Floor and lower magnetic pole of a vertical flywheel machine. Datum: its axis, and the tops of four posts.

- **Posts:** M24 threads at radius 505, at 45° and every 90°.
- **Shell above:** 910 outside, 816 bore, underside at height 55; twelve M16 at radius 439. An O-ring in its underside, at radius 422.5, seals on the plate.
- **Rotor:** underside at 156; magnetic gap 4.
- **Bearing cartridge, from below:** body 130, flange 186 seated at 16; six M10 at radius 82; O-ring of 4 mm cord at radius 70.
- **Armature support:** radii 234 to 282 at height 60; twelve M10 at radius 258.
- **Terminals:** three tubes of 30 at radius 258, at -75°, -45° and -15°, each with an O-ring of 5 mm cord.
- **Field coil:** stands at height 60 from radius 284 out; three M8 at radius 294, at 105° and every 120°. Its M20 x 1.5 feedthrough is at radius 350, 45°; the leads run under the coil.
- **Loads:** 2,450 kg, 1,610 N m, vacuum inside.
- 100 a year.

One piece of S355 does everything here: it carries the flux, closes the vacuum and bears the machine. I turn a forged disc on both sides, then mill the rim away between four feet.

The rim is 55 mm thick, and a 5 mm spigot centres the shell. The pole, 460 mm across, rises to height 152 and leaves the 4 mm gap. Its middle is recessed by 25 mm.

The feet reach past the shell, so the M24 bolts go in from above. Each carries 6 kN at 50 mm outside the rim; on a 90 x 55 section that is 7 MPa. Fillets of 20 mm join them to the rim. The vacuum adds 56 kN over the plate.

A pocket 16 mm deep takes the cartridge's flange from below. Each terminal hole opens to 38.5 mm at the top, as a gland for its O-ring. A channel 26 wide and 14 deep leads the coil's wires to the feedthrough. Threads from inside are blind, so they can't leak.

The part in build123d (millimetres):

```python
"""Lower end plate."""

import math
from build123d import *

PITCH = {4: 0.7, 5: 0.8, 6: 1, 8: 1.25, 10: 1.5, 12: 1.75, 16: 2, 24: 3}  # ISO 261 coarse threads
CLEAR = {4: 4.5, 5: 5.5, 6: 6.6, 8: 9, 10: 11, 12: 13.5, 16: 17.5, 24: 26}  # ISO 273 medium holes
MOUNT_D = 90
MOUNT_R = 505
ROTOR_H = 280
ROTOR_Z = 156
ROTOR_TOP = ROTOR_Z + ROTOR_H
LOWER_GAP = 4
SHELL_R = 455
SHELL_LEDGE = 408
PLATE_T, SPIGOT, POLE_R, MACHINE_H = 60, 5, 230, 576
SHELL_Z = PLATE_T - SPIGOT
SHELL_BOLTS = 12
SHELL_BOLT_R = 439
BOBBIN_BORE = 284
BOBBIN_HUB = 304
BOBBIN_SCREWS, LEAD_R, LEAD_ANGLES = 3, 350, (45, 30)  # the leads' angle in the lower plate, and in the upper
LEAD_WAY = (245, 403)
LEAD_WAY_W = 26
LEAD_WAY_DEEP = 14
LEAD_NOOK = 9
TERMINAL_R = 258
ARMATURE_SCREWS = 12
TERMINAL_ANGLES = (-75, -45, -15)
TUBE_D = 30
GLAND_D = 38.5
GLAND_DEEP = 9.5
PORT_D, PORT_PITCH, PORT_THREAD = 20, 1.5, 18  # for the feedthrough
ROOT_FILLET = 20
POLE_BORE = 120
POLE_RECESS = 25
SPIGOT_PLAY = 0.1
CARTRIDGE_CORD = 4
PLATE_THREAD = 22
SEAT_TO_ROTOR = MACHINE_H - ROTOR_TOP
SEAT_Z = ROTOR_Z - SEAT_TO_ROTOR
CARTRIDGE_D = 130
CARTRIDGE_FLANGE = 186
CARTRIDGE_BOLTS = 6
CARTRIDGE_BOLT_R = 82
CARTRIDGE_SEAL_R = 70
CUT = Mode.SUBTRACT
LOW = (Align.CENTER, Align.CENTER, Align.MIN)


def polar(r, angle):
    return r * math.cos(math.radians(angle)), r * math.sin(math.radians(angle))


def circle(r, count, start=0):
    return [polar(r, start + k * 360 / count) for k in range(count)]


def bobbin_holes(lead_angle=0):
    return circle((BOBBIN_BORE + BOBBIN_HUB) / 2, BOBBIN_SCREWS, lead_angle + 180 / BOBBIN_SCREWS)


MOUNTS = circle(MOUNT_R, 4, 45)
SHELL_HOLES = circle(SHELL_BOLT_R, SHELL_BOLTS)
ARMATURE_HOLES = circle(TERMINAL_R, ARMATURE_SCREWS)
CARTRIDGE_HOLES = circle(CARTRIDGE_BOLT_R, CARTRIDGE_BOLTS)
TERMINALS = [polar(TERMINAL_R, a) for a in TERMINAL_ANGLES]


def bosses(points, d, z0, z1, plane=Plane.XY, mode=Mode.ADD):
    with Locations(*[plane.location * Pos(x, y, z0) for x, y in points]):
        Cylinder(d / 2, z1 - z0, align=LOW, mode=mode)


def holes(points, d, z0, z1, plane=Plane.XY):
    bosses(points, d, z0, z1, plane, CUT)


def tapped(points, d, mouth, end):
    """Blind threads from the mouth to their end, with the core hole two pitches deeper."""
    holes(points, d, *sorted((mouth, end)))
    holes(points, round(d - PITCH[d], 1), *sorted((end, end + math.copysign(2 * PITCH[d], end - mouth))))


def turned(points, mode=Mode.ADD):
    with BuildSketch(Plane.XZ) as section:
        Polygon(*points, align=None)
    revolve(section.sketch, Axis.Z, mode=mode)


def seal_section(r, cord, face, way):
    """A face groove that squeezes its O-ring by a fifth; the ring lies against the wall on the vacuum's side."""
    inner, outer, floor = r - 0.5 * cord, r + 0.7 * cord, face + way * 0.8 * cord
    return [(inner, face), (outer, face), (outer, floor), (inner, floor)]


def seal_groove(r, cord, face, way):
    turned(seal_section(r, cord, face, way), CUT)


def plate_section(spigot_r, pole_z):
    """The inner side of an end plate, from its rim to its port; the pole leads the field into the rotor's face."""
    spigot_r -= SPIGOT_PLAY
    return [(SHELL_R, SHELL_Z), (spigot_r, SHELL_Z), (spigot_r, PLATE_T), (POLE_R, PLATE_T), (POLE_R, pole_z),
            (POLE_BORE, pole_z), (POLE_BORE - 15, pole_z - POLE_RECESS), (CARTRIDGE_D / 2, pole_z - POLE_RECESS)]


LOWER_SECTION = plate_section(SHELL_LEDGE, ROTOR_Z - LOWER_GAP)


def lead_way(angle):
    """The corners of the channel that runs under the field coil, over the feedthrough, and ends inside the coil's bore, under the armature's support."""
    return [tuple(Vector(LEAD_WAY[k], s * LEAD_WAY_W / 2).rotate(Axis.Z, angle))[:2] for k, s in ((0, -1), (1, -1), (1, 1), (0, 1))]


def end_plate(section, seat, lead_angle, ports=()):
    """Its outer face lies on z = 0; the cartridge's flange bears at the height seat."""
    ports = [polar(LEAD_R, lead_angle), *ports]
    turned([(CARTRIDGE_D / 2, 0), (SHELL_R, 0), *section])
    seal_groove(CARTRIDGE_SEAL_R, CARTRIDGE_CORD, seat, 1)
    holes(SHELL_HOLES, CLEAR[16], 0, SHELL_Z)
    tapped(CARTRIDGE_HOLES, 10, seat, seat + PLATE_THREAD)
    tapped(bobbin_holes(lead_angle), 8, PLATE_T, PLATE_T - PLATE_THREAD)
    holes(ports, PORT_D - PORT_PITCH, 0, PLATE_T)
    holes(ports, PORT_D, 0, PORT_THREAD)
    with BuildSketch(Plane.XY.offset(PLATE_T)) as way:
        Polygon(*lead_way(lead_angle), align=None)
        fillet(way.vertices(), LEAD_NOOK)
    extrude(way.sketch, -LEAD_WAY_DEEP, mode=CUT)


with BuildPart() as plate:
    with BuildSketch() as feet:
        with PolarLocations(MOUNT_R - 50, len(MOUNTS), 45):
            SlotCenterToCenter(100, MOUNT_D)
        Circle(SHELL_R)
        fillet([v for v in feet.vertices() if abs(math.hypot(v.X, v.Y) - SHELL_R) < 1 and abs(v.Y) > 1], ROOT_FILLET)
        Circle(POLE_R, mode=CUT)
    extrude(amount=SHELL_Z)
    end_plate(LOWER_SECTION, SEAT_Z, LEAD_ANGLES[0])
    holes(MOUNTS, CLEAR[24], 0, SHELL_Z)
    holes([(0, 0)], CARTRIDGE_FLANGE + 4, 0, SEAT_Z)
    tapped(ARMATURE_HOLES, 10, PLATE_T, PLATE_T - PLATE_THREAD)
    holes(TERMINALS, TUBE_D + 0.5, 0, PLATE_T)
    holes(TERMINALS, GLAND_D, PLATE_T - GLAND_DEEP, PLATE_T)

result = plate.part
```
